- Joins a split plastic wheel to its drive shaft. Datum: the hub's inner face, which meets a 22 mm spacer.
- Shaft: 12.67 mm, ending 46.4 mm from the datum, with a 3.175 mm square key, 44.45 mm long. An end screw with a 19.05 mm washer pulls the hub against the spacer with 8 kN.
- Wheel: two rim halves, 28.6 mm bore, clamped as a stack from 3.2 to 48.8 mm by six 10-32 bolts on a 47.625 mm circle. Nuts go on the datum side.
- Wheel load 481 N, or 962 N over a crest; torque 54 N m with the motors stalled, 10 N m in steady use.
- Outdoor dust and grass.
- 600 a year.

A flange and a long pilot do the work: the flange drives the wheel through its six bolts, and the pilot centres both rim halves. The flange is 57.15 mm across and 3.2 mm thick, up to where the rim stack begins. The pilot measures 28.4 mm and slides into the rims with 0.2 mm to spare.

The hub is 47.2 mm long, 0.8 mm more than the shaft, so the washer always clamps the hub and never the shaft's end.

At stall the key pushes with 54 / 0.00635 = 8.5 kN. It bears on about 65 mm² of the hub, which is 130 MPa even if the clamp's friction gives nothing. 6061-T6 takes that, and the full-length key is what makes it possible.

The hub is turned from bar and its bore is reamed to 12.7 mm. The 5.1 mm bolt holes are drilled in a jig, and the keyway is broached through, midway between two of them.

The part in build123d (millimetres):

```python
"""Hub."""

import math
from build123d import *

LEAD_IN = 0.3
CLEAR_10 = 5.1
R8_BORE = 12.7
BOLT_CIRCLE = 47.625
BOLT_COUNT = 6
HUB_D, HUB_FLANGE = 57.15, 3.2
HUB_PILOT_D, HUB_PILOT_L = 28.4, 44
WHEEL_KEY = 3.175
KEY_PLAY = 0.03


def polar(radius, degrees):
    return radius * math.cos(math.radians(degrees)), radius * math.sin(math.radians(degrees))


def section(outline):
    """The half section of a round piece, from (radius, z) corners."""
    with BuildSketch(Plane.XZ) as half:
        with BuildLine():
            Polyline(*outline, close=True)
        make_face()
    return half.sketch


def key_floor(shaft_d, key):
    """From the axis to the floor of a keyway that takes half the key's height at its sides."""
    return round(math.sqrt(shaft_d**2 - key**2) / 2 - key / 2, 2)


def keyway_top(shaft_d, key):
    return key_floor(shaft_d, key) + key + 0.15


HUB_L = HUB_FLANGE + HUB_PILOT_L
HUB_OUTLINE = [
    (R8_BORE / 2, 0.5), (R8_BORE / 2 + 0.5, 0), (HUB_D / 2 - LEAD_IN, 0), (HUB_D / 2, LEAD_IN), (HUB_D / 2, HUB_FLANGE - LEAD_IN), (HUB_D / 2 - LEAD_IN, HUB_FLANGE),
    (HUB_PILOT_D / 2, HUB_FLANGE), (HUB_PILOT_D / 2, HUB_L - 1), (HUB_PILOT_D / 2 - 1, HUB_L), (R8_BORE / 2 + 0.5, HUB_L), (R8_BORE / 2, HUB_L - 0.5)]
BOLT_XYS = [polar(BOLT_CIRCLE / 2, 360 * (k + 0.5) / BOLT_COUNT) for k in range(BOLT_COUNT)]

with BuildPart() as hub:
    revolve(section(HUB_OUTLINE), Axis.Z)
    with BuildSketch():
        Rectangle(keyway_top(R8_BORE, WHEEL_KEY), WHEEL_KEY + KEY_PLAY, align=(Align.MIN, Align.CENTER))
        with Locations(*BOLT_XYS):
            Circle(CLEAR_10 / 2)
    extrude(amount=HUB_L, mode=Mode.SUBTRACT)

result = hub.part
```
